- The gripping face of a robot finger's first segment, between knuckle and middle joint. Three fingers use it: 1,500 a year.
- Datum: the knuckle axis, z toward the tip, y out of the pad side. Middle joint at z 34.
- Metal frame behind it: front face at y 5.2, 8.4 wide, with a sensor lead on one flank. The frame's knuckle end is wider and stops at z 13.4.
- In the frame's middle, an open pocket 6.2 wide holds a moving crank up to z 17.2; an open slot 2.7 wide runs on above it.
- A link 2 thick runs on the middle line from z 30.7 over the middle joint.
- The next segment bends up to 90°. Its skin leaves a window 9 wide and 9.1 long over the joint, through which fingers or dirt could enter.
- The back cover ends at y 3.25.
- Load: the knuckle can press with 2.6 N m on a bar that lies across the pad.

A bar across the middle of the pad, some 20 mm from the knuckle, is pressed with 2.6 N m / 20 mm = 130 N. The pad therefore lies on the frame's front face and passes the force on. The bar bears on a narrow strip only: through the 1.35 mm wall its force spreads to some 2.7 mm along the finger, and beside its slot the frame offers 5.7 mm across. On these 15.4 mm² that is 8.4 MPa. Printed PA12 stands some 45 MPa, so 1.35 mm is ample there.

The body runs from z 14.2, clear of the frame's wide end, to z 27, where the bending middle segment needs the room. Beyond that only a tongue goes on, 8.2 mm wide and 1.15 mm thick. It covers the joint and fits the next segment's window with 0.4 mm a side. Its end follows an 8.8 mm radius round the joint. Beyond that end, 2 to 3 mm of the window stay open while the finger is straight, and at a bend of 60° the window's edge stands 4.1 mm over the tongue: too little for a fingertip, but dirt gets in. The next segment's designer must therefore shorten the window from 9.1 to 7.5 mm, measured from the joint's axis, before the parts are made; the tongue clears it in every bend. That will leave 0.4 to 1.5 mm open in the straight finger. In a bend of 55° it is still 2.8 mm, as the window's edge then lies 9.2 mm from the joint's axis and the tongue's face 6.4 mm: for dirty work the hand needs a glove as well. Fine dirt can still enter by the link's slot. The model below draws only this pad, whose tongue suits the shorter window.

Two cuts serve the mechanism: a 2.7 mm slot along the tongue for the link, and a notch 6.6 mm wide at the lower end for the crank.

Powder printing makes the thin tongue and the hollow back in one piece. The pad is dyed, then bonded on.

The model, in CadQuery:

```python
"""First pad."""

import math
import cadquery as cq

FIRST = 34
PAD_FULLER = 1.2  # the pad side is squarer by this power
FIRST_ROWS = [(10.5, 8.2, -10.6, 6.2, 3.1), (13, 8.6, -11.3, 6.5, 3.1), (22, 8.7, -11.5, 6.6, 3.1), (31, 8.6, -11.3, 6.5, 3.1), (FIRST, 8.3, -10.8, 6.3, 3.1)]
BELOW_PIVOT = -7  # what a cover's pad leaves free at its upper end: z from the middle joint
PAD_SEAM = 3.3  # a cover's back and its pad meet here
PAD_TONGUE = (4.1, 6.4, -6.4)  # the first pad's tongue over the middle joint: half width, y, and where the slot for the tip link begins
SLOT = 2.7
KNUCKLE_TOP = 13.4
CRANK_HALF = 3.1
CRANK_FLOORS = [(-6, 14.2), (-4.15, 17.2)]  # y, up to z
TONGUE_HALF = 5
TONGUE_PAD = 5.2
TONGUE_R = 8.8  # round the middle joint: it clears the next segment's window, 7.5 long, in every bend


def slab(x0, x1, y0, y1, z0, z1):
    return cq.Workplane(origin=(x0, y0, z0)).box(x1 - x0, y1 - y0, z1 - z0, centered=False)


def eased(rows, count):
    """Rows at even steps, on curves that pass through the given ones and never overshoot them."""
    steps = [math.hypot(b[0] - a[0], max(abs(v - u) for u, v in zip(a[1:4], b[1:4]))) for a, b in zip(rows, rows[1:])]
    rates = [[(v - u) / h for u, v in zip(a, b)] for a, b, h in zip(rows, rows[1:], steps)]
    slopes = [rates[0], *([2 * p * q / (p + q) if p * q > 0 else 0 for p, q in zip(a, b)] for a, b in zip(rates, rates[1:])), rates[-1]]
    out = []
    for i in range(count):
        s, k = i * sum(steps) / (count - 1), 0
        while k < len(steps) - 1 and s > steps[k]:
            s, k = s - steps[k], k + 1
        t, h = s / steps[k], steps[k]
        out.append([(1 + 2 * t) * (1 - t) ** 2 * a + t * (1 - t) ** 2 * h * p + t * t * (3 - 2 * t) * b + t * t * (t - 1) * h * q for a, b, p, q in zip(rows[k], rows[k + 1], slopes[k], slopes[k + 1])])
    return out


def arc_points(a, b, n, quarters, count):
    """Evenly spaced points on so many quarters of a superellipse with the half axes a and b."""
    power = lambda v: math.copysign(abs(v) ** (2 / n), v) if abs(v) > 1e-9 else 0
    fine = [(a * power(math.cos(k * math.pi / 400)), b * power(math.sin(k * math.pi / 400))) for k in range(200 * quarters + 1)]
    run = [0]
    for p, q in zip(fine, fine[1:]):
        run.append(run[-1] + math.dist(p, q))
    out, i = [], 0
    for k in range(count + 1):
        s = run[-1] * k / count
        while i < len(run) - 2 and run[i + 1] <= s:
            i += 1
        t = (s - run[i]) / (run[i + 1] - run[i])
        out.append(tuple(p + (q - p) * t for p, q in zip(fine[i], fine[i + 1])))
    return out


def digit_body(rows):
    """A finger segment along z."""
    wires = []
    for z, half, back, pad, n in eased(rows, 16):
        deep, middle = (pad - back) / 2, (pad + back) / 2
        rim = arc_points(deep, half, n + min(PAD_FULLER, 2 * n - 4), 1, 6) + [(-u, v) for u, v in arc_points(deep, half, n, 1, 6)[-2::-1]]
        points = [(v, middle + u, z) for u, v in rim] + [(-v, middle + u, z) for u, v in rim[-2:0:-1]]
        edge = cq.Edge.makeSpline([cq.Vector(*p) for p in points], periodic=True, parameters=list(range(len(points) + 1)))
        wires.append(cq.Wire.assembleEdges([edge]))
    return cq.Workplane(obj=cq.Solid.makeLoft(wires))


length = FIRST
half, y, slot_from = PAD_TONGUE
inner = TONGUE_PAD + 0.05


def tongue_end(y):
    """The point of the tongue's round end at y."""
    return y, length + math.sqrt(TONGUE_R**2 - y**2)


tongue = (
    cq.Workplane("YZ", origin=(-half, 0, 0))
    .moveTo(inner, length - 9)
    .lineTo(y, length - 9)
    .lineTo(*tongue_end(y))
    .threePointArc(tongue_end((inner + y) / 2), tongue_end(inner))
    .close()
    .extrude(2 * half)
)
link_slot = slab(-SLOT / 2, SLOT / 2, 0, 9, length + slot_from, length + 12).edges("|Y").fillet(1.3)
crank_slot = slab(-CRANK_HALF - 0.2, CRANK_HALF + 0.2, 0, 9, 10, CRANK_FLOORS[1][1] - 0.8).edges("|Y").fillet(0.6)

result = (
    digit_body(FIRST_ROWS)
    .intersect(slab(-10, 10, PAD_SEAM, 10, KNUCKLE_TOP + 0.8, length + BELOW_PIVOT))
    .cut(slab(-TONGUE_HALF - 0.1, TONGUE_HALF + 0.1, 0, inner, -5, 50))
    .union(tongue)
    .cut(link_slot)
    .cut(crank_slot)
)
```
